Upper half of a drone controller, 120 a year. Origin: centre button on the face; y away from the user, z up; mm.

- Rear half: joins at z -24, 172 wide, y -41 to 121; screws (±58, -22), (±24, 101).
- Stick units: (±48, 63), 45 across, ears at z -9, holes ±19.5; rubber boots seal under the face.
- Board: top z -10.4, screws (±14, -7), (±68, 24). Button caps 10.5, flanged 13, at x 0, ±27.5. Four lamps, y 24, pitch 8.7, with 3 mm light pipes.
- Toggle: M6, (0, 45).
- Far wall, z -14: flatted M6 antenna bushes, x ±44; USB-C, x 0, its board's top at z -14 and its socket's middle at z -12.5, screws (±8, 111).
- Left wall: micro USB, y 9.
- Phone arm: two 3 mm prongs, 6.3 between centres, M4 pivot (0, 109, 10); 15 N acts 93 from it.
- Battery: press down at (±17.5, 73, -37), through 2 mm foam pads squeezed to 1.4, on a surface falling 12° away from the user.

Nearly everything hangs from this part, so it becomes one shell with its bosses built in. Printing in PA12 powder allows that without a mould; it lies face down for the smoother skin. Walls are 2.5 mm.

Bosses end at each unit's own height and have pilot holes for thread-forming screws. The stick openings are 40.5 mm, smaller than the 45 mm units, so each boot's rim is trapped under the face. Button holes are 11.2 mm: the caps slide, their 13 mm flanges can't escape. A dish 1.5 mm deep surrounds them.

Antenna seats are 8 mm deep with D-shaped holes, so the bushes can't turn. Sleeves round the light pipes keep the lamps apart.

The phone arm meets three 3 mm prongs with 3.3 mm gaps, on a pad that thickens the face to 6 mm. From the side, 15 N x 103 mm on three roots 13 mm wide and 3 mm thick gives 26 MPa at worst.

Two ribs reach down to the battery. At the joint, a rebate leaves a 1.3 mm outer wall for the rear half's lip.

CAD program (build123d, mm):

```python
"""Front shell."""

import math
from build123d import *

UP = (Align.CENTER, Align.CENTER, Align.MIN)
DOWN = (Align.CENTER, Align.CENTER, Align.MAX)
QUADRANTS = [(1, 1), (-1, 1), (-1, -1), (1, -1)]  # far right, far left, near left, near right
SIDES = (-1, 1)
CLEAR_M4 = 4.5
TAPE_T = 1  # double-sided foam tape
LEAD_IN = 0.4
RADIO_AT, RADIO_TILT = (-241.5, -52.5, 45), 12
RADIO_PLAN = [(0, -34), (32, -33.5), (60, -32), (72, -27), (79, -17), (81.5, 0), (82, 36), (81, 70), (77, 88), (67, 101), (53, 110), (30, 115.5), (0, 118)]
FRONT_ROWS = [(0, 82, -34, 118), (-12, 85, -38, 120), (-24, 86, -41, 121)]
SHELL_WALL = 2.5
FACE_EDGE_R = 3
REBATE_WALL, LIP_H, LIP_PLAY = 1.3, 2, 0.3
SEAM_Z = FRONT_ROWS[-1][0]
SOLE_Y = 70
NEAR_SCREWS, FAR_SCREWS = [(s * 58, -22) for s in SIDES], [(s * 24, 101) for s in SIDES]
SHELL_SCREWS = NEAR_SCREWS + FAR_SCREWS
SHELL_BOSS_D = 7
STICK_X, STICK_Y, BOOT_HOLE, BEZEL_D, PANEL_D = 48, 63, 40.5, 46, (61, 55.5)
GROOVE_W, GROOVE_DEEP = 1, 0.5
DISH_L, DISH_W, DISH_DEEP, DISH_SLOPE = 79, 25, 1.5, 2
KEY_PITCH = 27.5
KEY_HOLE = 11.2
KEYS = [(k * KEY_PITCH, 0) for k in (-1, 0, 1)]
LAMP_PITCH, LAMP_Y, LAMP_D = 8.7, 24, 2
LAMPS = [((k - 1.5) * LAMP_PITCH, LAMP_Y) for k in range(4)]
PIPE_D, PIPE_PLAY, PIPE_LIFT = 3, 0.2, 1.3  # light pipes, each in a dark sleeve, from just over the lamps to the face
TOGGLE_Y = 45
TOGGLE_SEAT = (12, 17, 4)
BUSH_HOLE = 6.3
HOLE_FLAT = 2.45
BOARD_W = 160
BOARD_TOP = -10.4
BOARD_SCREWS = [(-14, -7), (14, -7), (-68, 24), (68, 24)]
USB_Y, USB_Z, USB_OPENING = 9, BOARD_TOP + 1.3, (12, 9.5, 2)  # for a micro USB plug of 10.6 x 8.5
VIDEO_BOARD, VIDEO_SHELL, VIDEO_Y, VIDEO_Z, VIDEO_SCREW = (22, 11, 1.6), (8.9, 7.3, 3.2), 111, -14, 8  # USB-C socket for the phone, in the far wall
VIDEO_OPENING = (13, 7.5, 2.5)
BOSS_D, PILOT_SMALL, PILOT_LARGE, PILOT_DEEP = 5.5, 1.75, 2.3, (6, 9)  # thread-forming screws 2.2 and 2.9
GIMBAL_SCREW = 19.5
GIMBAL_EAR_Z = -9
ANTENNA_X = 44
ANTENNA_Z = -14
ANTENNA_Y = 117
ANTENNA_SEAT_L = 8
ANTENNA_D = 12.5
PRONG_T, PRONG_PLAY, PRONG_R, FORK_Y, FORK_Z = 3, 0.15, 7, 109, 10  # action-camera prongs
FORK_PAD = (48, 24, 6)  # thickens the shell under the fork, from screw boss to screw boss
PRONG_PITCH = 2 * (PRONG_T + PRONG_PLAY)
TX_PACK_SIZE = (67, 37, 19)
RIB_X, RIB_T, RIB_FOOT_T, PACK_PAD, PAD_SQUEEZE = 17.5, 3, 2, (7, 20, 2), 0.6  # two ribs of the front shell press it down through foam
TX_PACK_TOP = TAPE_T + TX_PACK_SIZE[2]
PIPE_FOOT = BOARD_TOP + PIPE_LIFT
SOLE = Plane(Pos(0, 0, -RADIO_AT[2] / math.cos(math.radians(RADIO_TILT))) * Rot(-RADIO_TILT, 0, 0))  # the table, seen from the controller
CELL_BAY = SOLE.location * Pos(0, SOLE_Y, SHELL_WALL)


def four(x, y):
    return [(sx * x, sy * y) for sx, sy in QUADRANTS]


def both_halves(half):
    return half + [(-x, y) for x, y in reversed(half)]


def turned(*profile):
    """A solid of revolution about z through (radius, height) points."""
    with BuildPart() as part:
        with BuildSketch(Plane.XZ):
            Polygon(*profile, align=None)
        revolve(axis=Axis.Z)
    return part.part


def led_in(d, deep):
    """The room of a hole that runs up from z = 0, with a chamfer at that mouth."""
    return turned((0, 0), (d / 2 + LEAD_IN, 0), (d / 2, LEAD_IN), (d / 2, deep), (0, deep))


STICKS = [(s * STICK_X, STICK_Y) for s in SIDES]
GIMBAL_SCREWS = [(x + dx, y + dy) for x, y in STICKS for dx, dy in four(GIMBAL_SCREW, GIMBAL_SCREW)]
VIDEO_SCREWS = [(s * VIDEO_SCREW, VIDEO_Y) for s in SIDES]


def radio_outline(row, inset=0):
    """The controller's plan, stretched to one of its rows."""
    z, half, near, far = row
    _, half0, near0, far0 = FRONT_ROWS[0]
    right = [(x * (half - inset) / half0, near + inset + (y - near0) * (far - near - 2 * inset) / (far0 - near0), z) for x, y in RADIO_PLAN]
    points = right[::-1] + [(-x, y, z) for x, y, z in right[1:-1]]
    return Face(Wire([Edge.make_spline([Vector(p) for p in points], periodic=True)]))


def antenna_seats(y):
    return [Location((s * ANTENNA_X, y, ANTENNA_Z), (-90, 0, 0)) for s in SIDES]


def front_room():
    """The room in the front shell, less the seats of dish, toggle, fork and antennas."""
    rows = [(-SHELL_WALL, *FRONT_ROWS[0][1:]), FRONT_ROWS[1], (SEAM_Z - 1, *FRONT_ROWS[2][1:])]
    with BuildPart() as room:
        loft([radio_outline(row, SHELL_WALL) for row in rows])
        with BuildSketch():
            SlotOverall(DISH_L + DISH_SLOPE, DISH_W + DISH_SLOPE)
        extrude(amount=-SHELL_WALL - DISH_DEEP, mode=Mode.SUBTRACT)
        with Locations((0, TOGGLE_Y)):
            Box(*TOGGLE_SEAT, align=DOWN, mode=Mode.SUBTRACT)
        with Locations((0, FORK_Y + 2)):
            Box(*FORK_PAD, align=DOWN, mode=Mode.SUBTRACT)
        with Locations(*antenna_seats(ANTENNA_Y - ANTENNA_SEAT_L)):
            Cylinder(ANTENNA_D / 2 + 0.5, 2 * ANTENNA_SEAT_L, align=UP, mode=Mode.SUBTRACT)
    return room.part


def face_grooves():
    """Two lines round the sticks' panel, and one round each boot."""
    with BuildPart() as grooves:
        with BuildSketch():
            with Locations((0, STICK_Y)):
                for d in PANEL_D:
                    SlotCenterToCenter(2 * STICK_X, d + GROOVE_W)
                    SlotCenterToCenter(2 * STICK_X, d - GROOVE_W, mode=Mode.SUBTRACT)
            with Locations(*STICKS):
                Circle((BEZEL_D + GROOVE_W) / 2)
                Circle((BEZEL_D - GROOVE_W) / 2, mode=Mode.SUBTRACT)
        extrude(amount=-GROOVE_DEEP)
    return grooves.part


def prong(foot_z, foot_w):
    """One leaf of the ball arm's hinge, about the pivot, with a lead-in round its head; its foot lies at foot_z."""
    with BuildPart() as leaf:
        Cylinder(PRONG_R, PRONG_T, rotation=(0, 90, 0))
        chamfer(leaf.edges().filter_by(GeomType.CIRCLE), LEAD_IN)
        with BuildSketch(Plane.YZ):
            Polygon(*both_halves([(PRONG_R, 0), (foot_w / 2, foot_z)]), align=None)
        extrude(amount=PRONG_T / 2, both=True)
        Cylinder(CLEAR_M4 / 2, PRONG_T, rotation=(0, 90, 0), mode=Mode.SUBTRACT)
    return leaf.part


def antenna_hole():
    """The room of a D-hole, which keeps an antenna's bush from turning."""
    with BuildPart() as hole:
        add(led_in(BUSH_HOLE, ANTENNA_SEAT_L))
        with Locations((HOLE_FLAT, 0, LEAD_IN)):
            Box(BUSH_HOLE, BUSH_HOLE, ANTENNA_SEAT_L, align=(Align.MIN, Align.CENTER, Align.MIN), mode=Mode.SUBTRACT)
    return hole.part


def pack_rib():
    """A rib from the face down to the controller's pack, with a foot that lies flat on its foam pad."""
    sole = CELL_BAY * Pos(0, 0, TX_PACK_TOP + PACK_PAD[2] - PAD_SQUEEZE)
    near, far = [(sole * Pos(0, s * PACK_PAD[1] / 2, RIB_FOOT_T / 2)).position for s in SIDES]
    with BuildPart() as rib:
        with BuildSketch(Plane.YZ):
            Polygon((near.Y, near.Z), (far.Y, far.Z), (far.Y, -DISH_DEEP), (near.Y, -DISH_DEEP), align=None)
        extrude(amount=RIB_T / 2, both=True)
        with Locations(sole):
            Box(*PACK_PAD[:2], RIB_FOOT_T, align=UP)
    return rib.part


bosses = [(SHELL_SCREWS, SHELL_BOSS_D, SEAM_Z, PILOT_LARGE, PILOT_DEEP[1]), (BOARD_SCREWS, BOSS_D, BOARD_TOP, PILOT_SMALL, PILOT_DEEP[0]),
          (GIMBAL_SCREWS, BOSS_D, GIMBAL_EAR_Z, PILOT_SMALL, PILOT_DEEP[0]), (VIDEO_SCREWS, BOSS_D, VIDEO_Z, PILOT_SMALL, PILOT_DEEP[0]),
          (LAMPS, BOSS_D, PIPE_FOOT + 0.5, PIPE_D + 2 * PIPE_PLAY, -SHELL_WALL - PIPE_FOOT - 0.5)]
openings = [(STICKS, BOOT_HOLE, SHELL_WALL), (KEYS, KEY_HOLE, SHELL_WALL + DISH_DEEP), ([(0, TOGGLE_Y)], BUSH_HOLE, TOGGLE_SEAT[2])]
room, grooves, fork_leaf, d_hole, rib = front_room(), face_grooves(), prong(-FORK_Z - 1, 2 * PRONG_R - 1), antenna_hole(), pack_rib()
with BuildPart() as shell:
    loft([radio_outline(row) for row in FRONT_ROWS])
    fillet(shell.edges().group_by(Axis.Z)[-1], FACE_EDGE_R)
    with Locations(*antenna_seats(ANTENNA_Y)):
        Cylinder(ANTENNA_D / 2, ANTENNA_SEAT_L - 1, align=DOWN)
    add(room, mode=Mode.SUBTRACT)
    extrude(radio_outline(FRONT_ROWS[-1], REBATE_WALL), amount=LIP_H + LIP_PLAY, dir=(0, 0, 1), mode=Mode.SUBTRACT)
    for places, d, end, pilot, deep in bosses:
        with Locations(*[(x, y, end) for x, y in places]):
            Cylinder(d / 2, -end - DISH_DEEP - GROOVE_DEEP, align=UP)
            add(led_in(pilot, deep), mode=Mode.SUBTRACT)
    with GridLocations(2 * RIB_X, 0, 2, 1):
        add(rib)
    add(grooves, mode=Mode.SUBTRACT)
    with BuildSketch():  # the dish round the buttons
        SlotOverall(DISH_L, DISH_W)
    with BuildSketch(Plane.XY.offset(-DISH_DEEP)):
        SlotOverall(DISH_L - 2 * DISH_SLOPE, DISH_W - 2 * DISH_SLOPE)
    loft(mode=Mode.SUBTRACT)
    for places, d, deep in openings:
        with Locations(*[(x, y, -deep) for x, y in places]):
            add(led_in(d, deep), mode=Mode.SUBTRACT)
    with Locations(*LAMPS):
        Hole((LAMP_D + PIPE_PLAY) / 2, SHELL_WALL)
    with Locations(*[seat * Rot(180, 0, 0) for seat in antenna_seats(ANTENNA_Y)]):
        add(d_hole, mode=Mode.SUBTRACT)
    with BuildSketch(Plane.XZ.offset(-VIDEO_Y - VIDEO_BOARD[1] / 2)):
        with Locations((0, VIDEO_Z + VIDEO_SHELL[2] / 2)):
            RectangleRounded(*VIDEO_OPENING)
    extrude(amount=-4 * SHELL_WALL, mode=Mode.SUBTRACT)
    with BuildSketch(Plane.YZ.offset(-BOARD_W / 2)):
        with Locations((USB_Y, USB_Z)):
            RectangleRounded(*USB_OPENING)
    extrude(amount=-4 * SHELL_WALL, mode=Mode.SUBTRACT)
    with Locations(*[(k * PRONG_PITCH, FORK_Y, FORK_Z) for k in (-1, 0, 1)]):
        add(fork_leaf)

result = shell.part
```
